Each of a caged drone's six arms is a 10 mm square tube with 0.8 mm walls that ends 310 mm from the hub axis, and this piece carries the cage beyond it. It enters the arm's 8.4 mm bore but must stay outside 268 mm, where motor leads leave; two vertical M3 motor screws cross it at 280.5 and 299.5 mm, and at 420 mm a vertical M3 bolt, tightened to 0.6 N m, clamps an 8 mm wide guard post on top and on some arms a landing leg below. A hard landing pushes up with 40 N at 420 mm, the tip may reach 450 mm, and 18 are needed a year for indoor use.

The arm's bore sets the section: an 8 mm square tube leaves 0.2 mm a side for adhesive and gives the post and leg flat seats. It runs from 272 to 445 mm, clear of the leads, with 38 mm inside the arm.

At the arm's mouth, landing gives 40 N x 110 mm = 4.4 N m. With 1 mm walls the section modulus is 58 mm³, so the stress is 75 MPa; 6063-T6 yields at about 170 MPa.

The three 3.4 mm holes go straight through both walls, so the tube is sawn, drilled in a jig and painted. At 420 mm nothing props the walls from inside. With the usual friction factor of 0.2 the bolt pulls about 0.6 N m / (0.2 x 3 mm) = 1,000 N there, and I estimate that the tube folds from 1,150 N, only 15% more, which is to be tested.

The model, in FreeCAD:

```python
"""Arm extension."""

import FreeCAD as App
import Part
from FreeCAD import Vector

MOTOR_R = 290
M3_LOOSE = 3.4
EXT_W, EXT_WALL = 8, 1
EXT_IN, EXT_OUT = 272, 445
TIP_BOLT = 420  # tightened to 0.6 N m only, since nothing props the hollow tube under its head
MOTOR_ALONG = 19
MOTOR_BOLTS = (MOTOR_R - MOTOR_ALONG / 2, MOTOR_R + MOTOR_ALONG / 2)
EXT_BOLTS = (*MOTOR_BOLTS, TIP_BOLT)


def square_bar(width):
    return Part.makeBox(EXT_OUT - EXT_IN, width, width, Vector(EXT_IN, -width / 2, -width / 2))


extension = square_bar(EXT_W).cut(square_bar(EXT_W - 2 * EXT_WALL))
for r in EXT_BOLTS:
    extension = extension.cut(Part.makeCylinder(M3_LOOSE / 2, 2 * EXT_W, Vector(r, 0, -EXT_W)))

result = extension
Part.show(result)
```
